- Job: front cross-member of the hood over a clean-air bench. It carries the front edge of a fan filter unit and the sheets below it.
- Datum: middle of the span; x along it, y to the rear, z up.
- Ends: two welded steel rails with inner faces at x = ±620 mm, reaching from z = -40 to +20.
- Above: the filter unit's 3 mm flange lies at z = +20, with M5 screws at x = ±500, y = 0. The unit weighs 17 kg, half of it here.
- Below: two 1.5 mm sheets, about 30 N, are drawn up to z = -20 by M5 screws at x = ±170 and ±500, y = 0. The upper one is painted steel, and is earthed by its screws.
- Room: y from -7 to +12. In front, the folded lip of the hood's front panel reaches back to y = -7, at z = +8.5 to +10.5. The first air slot begins at y = +12.5 and must stay open.
- Filtered air, wiped surroundings; 60 a year.

The member has to span 1240 mm, hold screws on two faces 40 mm apart and stay out of the air. A 40 mm tube on the same screw line would reach y = +20 and cover the first slots. So I use S235 flat bar, 40 x 12 mm, set on edge. Its front face, at y = -6, clears the lip of the front panel by only 1 mm, so the bar is checked for bow after welding and straightened if it leans that way.

On edge its second moment is 12 x 40³ / 12 = 64,000 mm⁴. The filter's 85 N, the sheets' 30 N and its own 46 N bend it about 0.3 mm, even with free ends. Laid flat it would bend eleven times as much.

The solid section takes M5 threads 10 mm deep: two above, four below. A 10 mm screw through the 3 mm flange or the two sheets still has 7 mm of thread.

The bar is sawn to length and welded between the rails. Drilling and tapping come after welding, so distortion does not move the holes. Powder coat follows, with the six threads plugged and the faces round them masked: powder would clog the threads, and the painted sheet is earthed here.

The model, in build123d:

```python
"""Hood bar."""

from build123d import *

PITCH = {2: 0.4, 2.5: 0.45, 3: 0.5, 4: 0.7, 5: 0.8, 6: 1, 8: 1.25, 10: 1.5, 12: 1.75}


def grid(xs, ys):
    return [(x, y) for x in xs for y in ys]


def both(size):
    return (-size, size)


TUBE = 40
FRAME_X = 640
FRAME_IN = FRAME_X - TUBE / 2
HOOD_BAR = 12  # thickness of the flat bar, which stands on edge so that the air passes close behind the front of the hood
RAIL_HOLES = (-500, -170, 170, 500)
DOWN = (Align.CENTER, Align.CENTER, Align.MAX)
CUT = Mode.SUBTRACT


def top(z):
    return Pos(0, 0, z)


def under(z):
    """A face that looks down; x is kept and y turns round."""
    return Pos(0, 0, z) * Rot(180, 0, 0)


def holes(face, points, d, depth):
    with Locations(*[face * Pos(*p) for p in points]):
        Cylinder(d / 2, depth, align=DOWN, mode=CUT)


def tapped(face, points, size, depth):
    """Blind threads, with the core hole running on."""
    holes(face, points, size, depth)
    holes(face, points, size - PITCH[size], depth + 2 * PITCH[size])


def outline(points):
    """A sketch through corners (x, y) or (x, y, radius)."""
    area = sum(a[0] * b[1] - b[0] * a[1] for a, b in zip(points, [*points[1:], points[0]]))
    with BuildSketch() as sketch:
        Polygon(*[p[:2] for p in (points if area > 0 else points[::-1])], align=None)
        for x, y, radius in (p for p in points if len(p) > 2 and p[2]):
            fillet(sketch.vertices().sort_by_distance((x, y, 0))[0], radius)
    return sketch.sketch


def rectangle(x0, x1, y0, y1, r=0):
    return [(x0, y0, r), (x1, y0, r), (x1, y1, r), (x0, y1, r)]


def prism(points, z0, z1, mode=Mode.ADD, on=Plane.XY):
    extrude(on.offset(z0) * outline(points), z1 - z0, dir=on.z_dir, mode=mode)


def block(x0, x1, y0, y1, z0, z1, r=0, mode=Mode.ADD):
    prism(rectangle(x0, x1, y0, y1, r), z0, z1, mode)


HALF_TUBE = TUBE / 2

with BuildPart() as bar:
    block(*both(FRAME_IN), *both(HOOD_BAR / 2), *both(HALF_TUBE))
    tapped(top(HALF_TUBE), grid(both(RAIL_HOLES[-1]), [0]), 5, 10)
    tapped(under(-HALF_TUBE), grid(RAIL_HOLES, [0]), 5, 10)

result = bar.part
```
